Two upright plates, inner faces 720 mm apart, carry a sweeper's chassis. One design must serve both sides, 400 a year. Positions are (back, above floor) in mm.

- Hub motor (1160, 150): pilot 40, four M10 on 100 at 45 degrees; 3.4 kN wheel load 56 outboard, 350 N m braking
- Roller-arm bush, seat 38: (490, 150)
- Roller, 280 across, drawn out sideways: (720, 140)
- Roller motor, 110 across, sweeps 394–566 back, 215–345 high
- Platform pin 16: (1372, 140); latch nut, collar 14.8: (1336, 146)
- Brush pad, two M8: (400, 155), (428, 155)
- Roller cover, four M6 threads: (556, 86), (892, 86), (860, 240), (585, 250)
- Cable grommet, hole 26: (940, 125)

The floor plate's underside is at 400, back to 875; behind it the filter deck's is at 560. The rear skin's inside is at 1341, above 200. Ground clearance is 70. Expect wet grit.

Wheel, roller pivot and platform all hang on this plate, so their positions should come from one cut. It is 6.35 mm S235, laser cut flat, welded into the frame and coated with it.

Braking at 350 N m puts 350 / (4 × 0.05) = 1,750 N on each M10 bolt, about 28 MPa of bearing pressure in the plate.

The roller leaves through a notch 288 mm wide and open at the bottom, 4 mm clear all round. A 182 × 138 mm slot clears the motor's sweep. Both plates get it, though only one side has a motor, because a single part is simpler to stock and jig.

The top edge steps from 400 up to 560 mm at the bulkhead to meet both decks. Below 185 mm an ear runs back past the rear skin to hold the platform pin, with 24 mm of plate behind the pin's axis. The lower edge stays at or above 70 mm. Tilt from the wheel load, 190 N m, needs testing.

The model, in CadQuery:

```python
"""Side plate."""

import math
import cadquery as cq

T5 = 4.76
T6 = 6.35
CLEAR = {3: 3.4, 4: 4.5, 5: 5.5, 6: 6.6, 8: 9, 10: 11, 12: 13.5}
SHAFT_BUSH = (32, 38, 46, 12)
WELD_NUTS = {4: (9, 3.5, 6), 5: (10, 4, 7), 6: (11, 5, 8), 8: (14, 6.5, 10.5), 12: (19, 10, 14.8)}  # DIN 929: flats, height, centring collar
PILOT = {d: collar + 0.1 for d, (_, _, collar) in WELD_NUTS.items()}  # the hole that takes the collar
FRAME_FRONT = 376
FRAME_REAR = 1338
CLEARANCE = 70
FLOOR_Z = 400
BULKHEAD_Y = 880
FILTER_Z = 560
WHEEL_R = 150
AXLE_Y = 1160
HUB_PCD = 100
HEEL_BOLTS = [(400, 155), (428, 155)]
ROLLER_Y = 720
ROLLER_R = 140
ROLLER_PIVOT = (490, 150)
MOTOR_WINDOW = (182, 138)
MOTOR_WINDOW_AT = (480, 280)
ROLLER_WAY, COVER_SCREWS = ROLLER_R + 4, [(556, 86), (892, 86), (860, 240), (585, 250)]  # the roller is drawn out through the left side plate
PEDAL_PIN = (1372, 140)
CATCH = (-36, 6)
PEDAL_HOLE = 16
MAT_WAY = (940, 125)


def sin(a):
    return math.sin(math.radians(a))


def cos(a):
    return math.cos(math.radians(a))


def ring(d, count, start=0):
    return [(d / 2 * cos(start + 360 * k / count), d / 2 * sin(start + 360 * k / count)) for k in range(count)]


def outline(points, thickness):
    """A plate through (x, y) or (x, y, corner radius)."""
    shape = cq.Workplane("XY").polyline([p[:2] for p in points]).close().extrude(thickness)
    for x, y, r in (p for p in points if len(p) > 2):
        shape = shape.edges(cq.selectors.NearestToPointSelector((x, y, thickness / 2))).fillet(r)
    return shape


low = CLEARANCE
plate = outline([(FRAME_FRONT, low, 40), (FRAME_REAR + 8, low, 20), (PEDAL_PIN[0] + 24, 120, 20),
                 (PEDAL_PIN[0] + 24, 185, 20), (FRAME_REAR, 185, 6), (FRAME_REAR, FILTER_Z), (BULKHEAD_Y - T5, FILTER_Z), (BULKHEAD_Y - T5, FLOOR_Z), (FRAME_FRONT, FLOOR_Z)], T6)

plate = (
    plate.faces(">Z").workplane(origin=(0, 0, 0))
    .pushPoints([MOTOR_WINDOW_AT]).slot2D(*MOTOR_WINDOW).cutThruAll()  # the roller motor swings in here
    .pushPoints([(ROLLER_Y, ROLLER_R / 2)]).slot2D(ROLLER_R + 2 * ROLLER_WAY, 2 * ROLLER_WAY, 90).cutThruAll()
    .pushPoints([ROLLER_PIVOT]).hole(SHAFT_BUSH[1])
    .pushPoints([MAT_WAY]).hole(26)
    .pushPoints(HEEL_BOLTS).hole(CLEAR[8])
    .pushPoints([(AXLE_Y, WHEEL_R)]).hole(40.3)
    .pushPoints([(AXLE_Y + y, WHEEL_R + z) for y, z in ring(HUB_PCD, 4, 45)]).hole(CLEAR[10])
    .pushPoints(COVER_SCREWS).hole(6)
    .pushPoints([PEDAL_PIN]).hole(PEDAL_HOLE)
    .pushPoints([(PEDAL_PIN[0] + CATCH[0], PEDAL_PIN[1] + CATCH[1])]).hole(PILOT[12])
)

result = plate
```
